A 115 g energy meter is locked to its 35 mm rail by a sprung slide that must click behind the lower lip by itself, hold without rattling and stay captive off the rail (in mm: down from the case's mid-height, back from the rail's front face). The lip is 1 thick and ends 17.4 down; the meter's T-slot, 15.4 wide and 2.6 deep with an 8.4 wide neck open to the back, runs from 22.8 down to the case's edge at 45, where each of these is 0.4 more, and is entered from the rail's side through a 15.5 wide opening. A spring 3 in diameter and 15 long stands on a fixed post in the slot, 3 wide and 36 to 40 down, and pushes up with 14 N once a screwdriver has pulled the slide 2.8 down; nothing may stand more than 5 back, and the yearly 100,000 must work at 73 °C.

Acetal slides on the case without grease and lets thin arms flex, and moulding gives the whole latch in one piece.

The nose's sloped back rides over the lip as the meter is pushed on. Its front forms a slot with the case that opens from 0.4 to 1.3 mm over 1.9 mm. The flange is 2.2 mm thick in a slot 2.6 mm deep, so the lip pushes the nose back by 0.2 mm, and by about 0.3 mm with the tilt. The slot at the nose then opens from about 0.7 to 1.6 mm, and the 1 mm lip jams about a third of the way out from its narrow end, which takes up the rattle. A narrow end of 0.7 mm would be about 1.0 mm when pushed back, and the lip would run to it without being surely wedged. Pulled down 2.8 mm, the nose clears the lip by about 0.6 mm.

Two barbed arms catch under the case's edge and keep the spring from pushing the slide out. They are 1.2 mm thick and 10 mm long, and bend 0.8 mm on the way in: 1.5 × 1.2 × 0.8 / 10² = 1.4 % strain.

The spring's groove is open at the tail, so it passes over the fixed post. The tail stands 5 mm below the case, with a 3.6 x 1.8 mm eye for the screwdriver.

The model, in build123d:

```python
"""Rail slide.

x runs across, y up from the case's mid-height and z forward. The rail's front face
is at z = 5, on the floor of the case's recess for the rail.
"""

import math
from build123d import *

HEIGHT = 90
DRAFT = 0.5  # degrees by which the case's walls lean in, back from its seam at z = SEAM
SEAM = 12
RIB = 1.2
PLAY = 0.1
RAIL_Z = 5
RECESS = 35.3
SLIDE_W = 15
KEEL_W = 8
SLIDE_PLAY = 0.2
SLIDE_BACK, FLANGE_Z, SLIDE_HEAD_Y, SLIDE_TAIL = 0.5, 2.6, -20, 5
SLIDE_SHOULDER, SLIDE_REACH, WEDGE = 0.6, 2.5, (0.4, 1.3)  # how far shoulder and nose stand into the recess, and the slot at each, before the lip pushes the nose back
SPRING_D = 3
SPRING_L = 15
SPRING_Y = -36
SPRING_Z = 3.4
ON_PLANE = (Align.CENTER, Align.CENTER, Align.MIN)
SLOPE = math.tan(math.radians(DRAFT))
SLIDE_FACE = RAIL_Z - SLIDE_PLAY

edge, tail, arm = -RECESS / 2, -HEIGHT / 2 - SLIDE_TAIL, SLIDE_W / 2 - RIB
catch, groove = -HEIGHT / 2 + SLOPE * (SEAM - SLIDE_FACE), SPRING_D + 0.6
with BuildPart() as slide:
    # flange, with two barbed arms
    with BuildSketch(Plane.XY.offset(FLANGE_Z)):
        Polygon((0, SLIDE_HEAD_Y), (0, tail), (arm - RIB, tail), (arm - RIB, catch + 10), (arm, catch + 10), (arm, catch - 3), (SLIDE_W / 2 - PLAY, catch - 3),
                (SLIDE_W / 2 + 1, catch - 0.5), (SLIDE_W / 2 + 1, catch), (SLIDE_W / 2, catch), (SLIDE_W / 2, SLIDE_HEAD_Y), align=None)
        mirror(about=Plane.YZ)
    extrude(amount=SLIDE_FACE - FLANGE_Z)
    with Locations((0, (tail + SLIDE_HEAD_Y) / 2, SLIDE_BACK)):
        Box(KEEL_W, SLIDE_HEAD_Y - tail, FLANGE_Z - SLIDE_BACK, align=ON_PLANE)
    # nose: a lead-in for the rail's lip, and a wedge with which the spring presses the lip onto the recess's floor
    with BuildSketch(Plane.YZ):
        Polygon((SLIDE_HEAD_Y, SLIDE_BACK), (edge, SLIDE_BACK), (edge + SLIDE_REACH, RAIL_Z - WEDGE[1] - 0.3), (edge + SLIDE_REACH, RAIL_Z - WEDGE[1]),
                (edge + SLIDE_SHOULDER, RAIL_Z - WEDGE[0]), (edge + SLIDE_SHOULDER, SLIDE_FACE), (SLIDE_HEAD_Y, SLIDE_FACE), align=None)
    extrude(amount=SLIDE_W / 2, both=True)
    # groove for the spring, and the eye for a screwdriver
    with Locations((0, (tail + SPRING_Y + SPRING_L) / 2, SPRING_Z - SPRING_D / 2 - PLAY)):
        Box(groove, SPRING_Y + SPRING_L - tail, SPRING_D, align=ON_PLANE, mode=Mode.SUBTRACT)
    with Locations((0, -HEIGHT / 2 - 1.4, SLIDE_BACK)):
        Box(groove, 1.8, SPRING_D, align=ON_PLANE, mode=Mode.SUBTRACT)

result = slide.part
```
